This part turns the cloth carrier of a window cleaning robot and lets the suction air through. Heights are from the glass, radii from the shaft's axis.

- **Shaft:** 8 mm, with four flats 6.4 across, from z = 8.7 up to 22.5. Its lower end has an M3 thread.
- **Bearing above:** the inner ring, 8 x 10.6 mm, has its underside at z = 27 and locates the part.
- **Carrier below:** its top is at z = 12. Twelve catches, at 15° and every 30° from there, grip a round edge of radius 26.8 between z = 12 and 14. At the same angles it has 4.2 mm holes on radius 33. Its middle bore is 13.9 mm.
- **Seal:** a fixed ring presses on a flat face at z = 14, radius 30 to 34, with 19 N.
- **Body's floor:** at z = 18, with a 42 mm air hole. Two round ribs beside the seal reach down from it to z = 14.4, at radius 28.5 to 29.9 and 34.1 to 35.5.
- **Torque:** 2.2 N m at most, reversing about once a second, without play. Damp air.
- **Quantity:** 100,000 a year.

Reversing torque and free air flow lead to a spoked wheel. Acetal bears repeated bending, slides well under the seal and isn't softened by damp; it is moulded.

The hub's square is 0.02 mm under the shaft's 6.4, a light press that leaves no play. A spigot reaches up to the bearing's ring, and a pocket below takes the 9 mm washer of an M3 screw. The washer seats on the shaft's end and keeps the hub from sliding off.

Twelve spokes stand between the catches. Each is 2.3 mm wide, 4 mm high at the rim and about 8.4 at the hub. At 2.2 N m each carries 2.2 / 0.0268 / 12 = 6.8 N over 20 mm, about 20 MPa at the hub. Radii of 0.5 at the hub and 1.5 at the rim keep cracks from starting.

The rim is 2 mm thick, from radius 26.8 for the catches to 38, beyond the seal. Six tapered pegs on radius 33 drive the carrier with 11 N each, so the catches only hold it on.

The part in FreeCAD (millimetres):

```python
"""Drive disc. Its hub is a light press on the square, 180 N, so that reversing finds no play. It lies between the lower bearing's inner ring and the screw's washer, which seats on the shaft's end."""

import math
import FreeCAD as App
import Part
from FreeCAD import Vector

WALL = 2
DRAFT = 1
RIB_DRAFT = 0.6
DISC_WASHER = (9, 0.8)
FLOOR_Z = 18
CLOTH_T = 4
CLOTH_H = 16
HOLDER_TOP = CLOTH_H - CLOTH_T
HOLDER_RIBS = 24
PEGS, PEG_R, PEG_D = 6, 33, 4
DISC_R, DISC_EYE, DISC_TOP, DISC_SPOKES = 38, 26.8, HOLDER_TOP + WALL, 12
SPOKE_W, SPOKE_R = 2.3, (0.5, 1.5)  # width at the root; radii into hub and rim
DISC_HUB = 13.5
DISC_HUB_Z = (5, 22)
DISC_GRIP = 0.02
HUB_NOSE = 0.8
LOWER_BEARING, LOWER_BEARING_Z = (8, 16, 5, 10.6), 27  # 688-2RS, whose seals keep the vacuum: bore, outside, width, inner ring
SHAFT_D = 8
SHAFT_FLATS = 6.4
SHAFT_Z = 8.7

ORIGIN, AXIS = Vector(0, 0, 0), Vector(0, 0, 1)


def slope(degrees):
    return math.tan(math.radians(degrees))


def post(d, root, tip, draft=RIB_DRAFT):
    """A drafted round, d across at its tip."""
    height = abs(tip - root)
    return Part.makeCone(d / 2 + height * slope(draft), d / 2, height, Vector(0, 0, root), Vector(0, 0, tip - root))


def tapered(outline, root, tip, draft=DRAFT):
    """The outline, a function of its inset, drawn from root to tip with draft."""
    ends = [(root, 0), (tip, abs(tip - root) * slope(draft))]
    return Part.makeLoft([outline(i).translated(Vector(0, 0, z)) for z, i in ends], True, True)


def turned(*profile):
    """A solid of revolution from corners (r, z)."""
    points = [Vector(r, 0, z) for r, z in profile]
    return Part.Face(Part.makePolygon(points + points[:1])).revolve(ORIGIN, AXIS, 360)


def pilot(d, mouth, bottom, draft=0):
    """A cored hole with a lead-in."""
    lead = math.copysign(0.3, bottom - mouth)
    return turned((0, mouth), (d / 2 + 0.3, mouth), (d / 2, mouth + lead), (d / 2 - abs(bottom - mouth) * slope(draft), bottom), (0, bottom))


def square_drive(fit, root, tip):
    """The output shaft's four flats, fit larger across."""
    flats = SHAFT_FLATS + fit
    shaft = Part.makeCylinder((SHAFT_D + fit) / 2, tip - root, Vector(0, 0, root))
    return shaft.common(Part.makeBox(flats, flats, tip - root, Vector(-flats / 2, -flats / 2, root)))


def spoke_outline(inset):
    """A spoke bends to and fro at every step, so it runs out into hub and rim with radii."""
    half, hub, eye, tip = SPOKE_W / 2 - inset, DISC_HUB / 2 - 0.1 - inset, DISC_EYE + inset, DISC_EYE + 1 - inset
    hub_end, eye_end = (half + r + 0.1 for r in SPOKE_R)
    r_hub, r_eye = SPOKE_R
    k = 1 - math.sqrt(0.5)  # from a corner to the middle of its arc, per radius
    side = [
        (hub - 1, hub_end), (hub, hub_end),
        (hub, half + r_hub), (hub + k * r_hub, half + k * r_hub), (hub + r_hub, half),
        (eye - r_eye, half), (eye - k * r_eye, half + k * r_eye), (eye, half + r_eye),
        (eye, eye_end), (tip, eye_end),
    ]
    left = [Vector(x, y, 0) for x, y in side]
    right = [Vector(x, -y, 0) for x, y in reversed(side)]
    edges = []
    for p, following in ((left, right), (right, left)):
        edges += [
            Part.LineSegment(p[0], p[1]).toShape(),
            Part.LineSegment(p[1], p[2]).toShape(),
            Part.Arc(p[2], p[3], p[4]).toShape(),
            Part.LineSegment(p[4], p[5]).toShape(),
            Part.Arc(p[5], p[6], p[7]).toShape(),
            Part.LineSegment(p[7], p[8]).toShape(),
            Part.LineSegment(p[8], p[9]).toShape(),
            Part.LineSegment(p[9], following[0]).toShape(),
        ]
    return Part.Wire(edges)


step, crest, rim, (nose, top) = 360 / HOLDER_RIBS, DISC_HUB_Z[1] - 1, FLOOR_Z - 2, DISC_HUB_Z

# deepest at the hub; air passes between them
spoke = tapered(spoke_outline, HOLDER_TOP, crest, RIB_DRAFT)
spokes = spoke.multiFuse([spoke.rotated(ORIGIN, AXIS, i * 360 / DISC_SPOKES) for i in range(1, DISC_SPOKES)]).removeSplitter()
envelope = turned((0, 0), (DISC_R, 0), (DISC_R, rim), (DISC_EYE - 2, rim), (0, crest + 1))
spokes = spokes.common(envelope.rotated(ORIGIN, AXIS, 180 / DISC_SPOKES))  # its seam lies between two spokes

disc = turned((DISC_EYE + 0.5, HOLDER_TOP), (DISC_R, HOLDER_TOP), (DISC_R, DISC_TOP), (DISC_EYE, DISC_TOP), (DISC_EYE, HOLDER_TOP + 0.5))
lower_hub = post(DISC_HUB, HOLDER_TOP, nose, DRAFT)
lower_hub = lower_hub.makeChamfer(HUB_NOSE, [e for e in lower_hub.Edges if e.CenterOfMass.z < nose + 0.01])
hub = [post(DISC_HUB, HOLDER_TOP, top, DRAFT), lower_hub, post(LOWER_BEARING[3] - 0.2, top, LOWER_BEARING_Z)]

# these drive the holder
peg = post(PEG_D - 0.3, HOLDER_TOP, HOLDER_TOP - 2.8, 3).translated(Vector(PEG_R, 0, 0))
pegs = [peg.rotated(ORIGIN, AXIS, 3 * step + i * 360 / PEGS) for i in range(PEGS)]

disc = disc.multiFuse(hub + [spokes] + pegs).removeSplitter()
disc = disc.cut([
    square_drive(-DISC_GRIP, SHAFT_Z, top),
    pilot(SHAFT_D + 0.15, LOWER_BEARING_Z, top, RIB_DRAFT),
    post(SHAFT_FLATS, top, top - 0.8, 45),
    post(DISC_WASHER[0] + 0.4, nose, SHAFT_Z),
])

result = disc.removeSplitter()
Part.show(result)
```
